Under the belt of a crate conveyor lies a 2 mm steel sheet, and the belt slides on it. The sheet needs cross members every 300 mm between the conveyor's side plates.

- Side plates: inner faces 1,300 apart.
- Load: a layer of eight crates, 200 kg, covering 1,200 across the belt and 800 along it.
- Sag under that load: no more than 1.5 mm, so that crates stay level.
- The belt's return run passes 111 mm below the sheet and must not be touched.
- Seven per machine, 175 a year; damp hall, painted.

At 300 spacing one member carries 300/800 of the layer, 736 N, spread over nearly its whole length. That gives 736 x 1,300 / 8 = 120 N m.

Sag decides the section. A 40 x 40 x 3 tube in S235 sags about 1 mm and sees 26 MPa. A 30 mm tube of the same wall has well under half the stiffness and would sag more than 2 mm. The 40 mm height leaves 71 mm above the returning belt. The flat top gives the thin sheet a seat to be welded to, which a round tube wouldn't.

Sawn to 1,300, it is welded between the side plates, which close its ends. One 6 mm hole in the underside, 120 from the end, vents it during welding.

CAD program (FreeCAD, mm):

```python
"""Table bed tube. Z runs along it from one end, and Y points up to the sheet."""

import FreeCAD as App
import Part
from FreeCAD import Vector

BACK = Vector(0, 1, 0)

TABLE_X = 650
w, h, wall = 40, 40, 3
r = 2 * wall
length = 2 * TABLE_X


def rounded_bar(w, h, r):
    """A bar along Z, centred on it, with rounded long edges."""
    bar = Part.makeBox(w, h, length, Vector(-w / 2, -h / 2, 0))
    long_edges = [e for e in bar.Edges if abs(e.Length - length) < 1e-6]
    return bar.makeFillet(r, long_edges)


part = rounded_bar(w, h, r).cut(rounded_bar(w - 2 * wall, h - 2 * wall, r - wall))

# The hole goes through the lower wall only and ends in the hollow
part = part.cut(Part.makeCylinder(6 / 2, h / 2, Vector(0, -h / 2, 120), BACK))

result = part
Part.show(result)
```
